- Outer grip of a microscope objective; it also hides the adjusting holes in the barrel. Heights are from the lower end of the barrel's cylindrical body.
- Barrel: 26.74 mm outside, from 0 to 26.4 mm, where a 29.5 mm head begins. It is relieved from 3 to 10.5 mm.
- Three 2.2 mm adjusting holes at 17.5 mm must be covered in use and reachable in service.
- The barrel wall is 1.6 mm thick above the relief. Anything that reaches through it may do so only between 10 and 13.8 mm, and by at most 1 mm, because lenses slide inside.
- Users screw the objective in by this part: up to 300 N mm.
- Nothing may exceed 35 mm in diameter.
- Indoors, wiped with alcohol; 600 a year.

The sleeve must come off for adjustment yet carry the hand's torque. It slides on from the rear and is held by one M1.6 countersunk precision screw with a 2.4 mm head; the common 3 mm head would stand proud of the 2.7 mm countersink. At a radius of 13.4 mm, 300 N mm is 22 N on that screw, about 21 MPa in its core.

The hole sits at 12.5 mm. There the barrel has its full wall, and a 3 mm screw may come through without touching the lenses' carrier.

It is turned from brass bar and blackened. The 26.8 mm bore leaves 0.06 mm on the diameter, enough to slide without rattling. The outside is 29 mm, so the wall is 1.1 mm and the 0.5 mm countersink leaves metal under the head. The lower 4 mm taper to 28 mm. A length of 26.2 mm leaves 0.2 mm below the head, so the sleeve never jams against it.

The part in CadQuery (millimetres):

```python
"""Sleeve. Its lower end is at 0, level with that of the barrel's body; names in _Z are heights above the objective's rear face, 8 mm lower."""

import cadquery as cq

EDGE = 0.2  # edge break on the outside
LEAD = 0.3  # lead-in of the bore, at the end that goes onto the barrel first
SLEEVE_D, SLEEVE_END_D, SLEEVE_Z, TAPER_Z = 29, 28, 8, 12
SLEEVE_BORE_D = 26.8
SLEEVE_END_PLAY = 0.2
SIDE_SCREW_Z, SIDE_HOLE_D, SIDE_SINK_D = 20.5, 1.7, 2.7
COLLAR_Z = 34.4


def section(base, *corners):
    """Half section through corners (diameter, height) or (diameter, height, chamfer), with its origin at height base."""
    points = [(d / 2, z - base) for d, z, *_ in corners]
    sketch = cq.Sketch().polygon(points + points[:1])
    for (x, y), (_, _, *size) in zip(points, corners):
        if size:
            corner = cq.selectors.NearestToPointSelector((x, y, 0))
            sketch = sketch.reset().vertices(corner).chamfer(size[0])
    return sketch.reset()


top = COLLAR_Z - SLEEVE_END_PLAY
sleeve = (
    cq.Workplane("XZ")
    .placeSketch(section(
        SLEEVE_Z, (SLEEVE_BORE_D, SLEEVE_Z), (SLEEVE_END_D, SLEEVE_Z, EDGE), (SLEEVE_D, TAPER_Z),
        (SLEEVE_D, top, EDGE), (SLEEVE_BORE_D, top, LEAD)))
    .revolve(360, (0, 0, 0), (0, 1, 0))
    .copyWorkplane(cq.Workplane("ZX", origin=(0, SLEEVE_D / 2, SIDE_SCREW_Z - SLEEVE_Z)))
    .pushPoints([(0, 0)])
    .cskHole(SIDE_HOLE_D, SIDE_SINK_D, 90, depth=SLEEVE_D / 4)
)

result = sleeve
```
